It carries torque from a gearbox through the side wall of a small tracked robot to a sprocket. Distances are in mm from the vehicle's middle plane.

- Gear: hexagon bore 5.12 across flats, driving from 10.75 to 18.2.
- Sleeve bearing with the same bore, 44.5 to 52.
- Sprocket in two halves: tapered hexagon sockets, 5.14 at their mouths at 71, reaching from 64.5 to 77.5. An M2.5 x 8 screw clamps the outer half's 1.5 mm floor onto the shaft's end, with a 0.6 mm washer.
- A DIN 6799 E-clip, size 4, 0.7 thick, must bear on the gear's end at 10.75.
- Torque 195 N mm at stall, with 16 N sideways at 71.
- Assembled from outside, by hand. Dry indoor use.
- Quantity: 60,000 a year.

Gear, sleeve and sprocket all have 5 mm hexagon bores, so bright hexagon bar is already the right section. I saw it to 69 mm and turn only its ends. Free-cutting steel suits the small tapped hole, and zinc keeps off rust.

The sideways load bends the shaft most at the sleeve: 16 x 23 = 368 N mm on 13 mm³, or 28 MPa at the corners. Torsion adds about 8 MPa, so the section has plenty in hand.

The outer end stops at 77.5, level with the socket's floor, so the screw clamps the sprocket hard onto it. The M2.5 thread is 8 mm deep, and the screw uses 5.9 mm of it.

At the inner end a groove 4 mm in diameter and 0.8 mm wide takes the clip. It lies inboard of the gear, where no torque passes. Both ends are chamfered, to start the shaft into its bores.

The model, in build123d:

```python
"""Drive shaft. z points outboard from its inner end, which lies 8.5 from the vehicle's middle plane."""

import math
from build123d import *

END_PLAY = 0.25
TRACK_Y = 71
SOCKET_Z = 6.5
BOX_Z0 = 11
SHAFT_AF, SHAFT_Y0, SHAFT_TAP, CLIP_D, CLIP_T = 5, 8.5, 2.5, 4, 0.7
SHAFT_L = TRACK_Y + SOCKET_Z - SHAFT_Y0
SHAFT_END_D, SHAFT_CHAMFER, SHAFT_TAP_DEPTH, SHAFT_DRILL_DEPTH, CLIP_GROOVE = 4.2, 1, 8, 10, 0.8
CLIP_Y = BOX_Z0 - END_PLAY - CLIP_T
CLIP_Z = CLIP_Y - SHAFT_Y0
CUT = Mode.SUBTRACT


def tan(degrees):
    return math.tan(math.radians(degrees))


def polar(r, degrees, about=(0, 0)):
    return about[0] + r * math.cos(math.radians(degrees)), about[1] + r * math.sin(math.radians(degrees))


def outline(points, plane=Plane.XY):
    with BuildSketch(plane) as sketch:
        with BuildLine():
            Polyline(*points, close=True)
        make_face()
    return sketch.sketch


def turned(points, mode=Mode.ADD):
    """A revolve about z of (radius, z) points."""
    return revolve(outline(points, Plane.XZ), Axis.Z, mode=mode)


def hexagon(across_flats, z0, z1, at=(0, 0), mode=Mode.ADD, draft=0.0):
    corners = [polar(across_flats / math.sqrt(3), 60 * k, at) for k in range(6)]
    return extrude(outline(corners, Plane.XY.offset(z0)), z1 - z0, taper=draft, mode=mode)


end, corner, groove = SHAFT_END_D / 2, SHAFT_END_D / 2 + SHAFT_CHAMFER, CLIP_Z + CLIP_T - CLIP_GROOVE
with BuildPart() as shaft:
    hexagon(SHAFT_AF, 0, SHAFT_L)
    turned([(0, 0), (end, 0), (corner, SHAFT_CHAMFER), (corner, SHAFT_L - SHAFT_CHAMFER), (end, SHAFT_L), (0, SHAFT_L)], Mode.INTERSECT)
    turned([(CLIP_D / 2, groove), (corner, groove), (corner, CLIP_Z + CLIP_T), (CLIP_D / 2, CLIP_Z + CLIP_T)], CUT)  # for DIN 6799-4
    core = (SHAFT_TAP - 0.45) / 2
    turned([(0, SHAFT_L), (SHAFT_TAP / 2, SHAFT_L), (SHAFT_TAP / 2, SHAFT_L - SHAFT_TAP_DEPTH), (core, SHAFT_L - SHAFT_TAP_DEPTH), (core, SHAFT_L - SHAFT_DRILL_DEPTH), (0, SHAFT_L - SHAFT_DRILL_DEPTH - core / tan(59))], CUT)

result = shaft.part
```
